Ten tube ends in each chiller's frame must be closed, because they would collect dirt and drips in a machine that must wipe clean. Please design one closure for all of them; at 40 machines we use 400 a year.

The tubes are mild steel, 32 mm square outside and 26 mm square inside, with inner corners of 1 mm radius. They are cut square.

Four of the ends lie under the top panel, which rests only 0.6 mm above them, so nothing may stand proud of the tube. Others are free ends inside the cabinet, near pipes and cables. The closure carries no load. It must stay on for the machine's life, and it goes in before the frame is painted.

Nothing may stand above the tube's end, so the cap sits in the bore instead of on top. It is a plain square of mild steel, 25.7 mm across with 1 mm corners. That leaves 0.15 mm on each side: it goes in by hand, and the gap is narrow enough to weld over. The bore has no ledge to stop it, so a magnet holds it level with the tube's end until it is tacked. The weld is then ground flush, because a bead stands about 1 mm high and the top panel leaves only 0.6 mm.

The thickness is 3 mm, the same as the tube's wall, so both edges of the weld take heat alike. A plastic plug would have to wait until after the powder coat's oven, and could work loose.

It is laser cut from sheet, needs no other work before it is welded in, and is coated with the frame. Being square and flat, it can go in either way up and in any of four positions.

CAD program (OpenSCAD, mm):

```openscad
// Post cap.

$fn = 96;

TUBE = 32;
TUBE_R = 4;
TUBE_WALL = 3;
CAP_T = 3;
PLUG_PLAY = 0.3;

side = TUBE - 2 * TUBE_WALL - PLUG_PLAY;

// A box that stands on z = 0, with its upright edges rounded.
module block(length, width, height, radius) {
    linear_extrude(height)
        offset(r = radius)
            square([length - 2 * radius, width - 2 * radius], center = true);
}

block(side, side, CAP_T, radius = TUBE_R - TUBE_WALL);
```
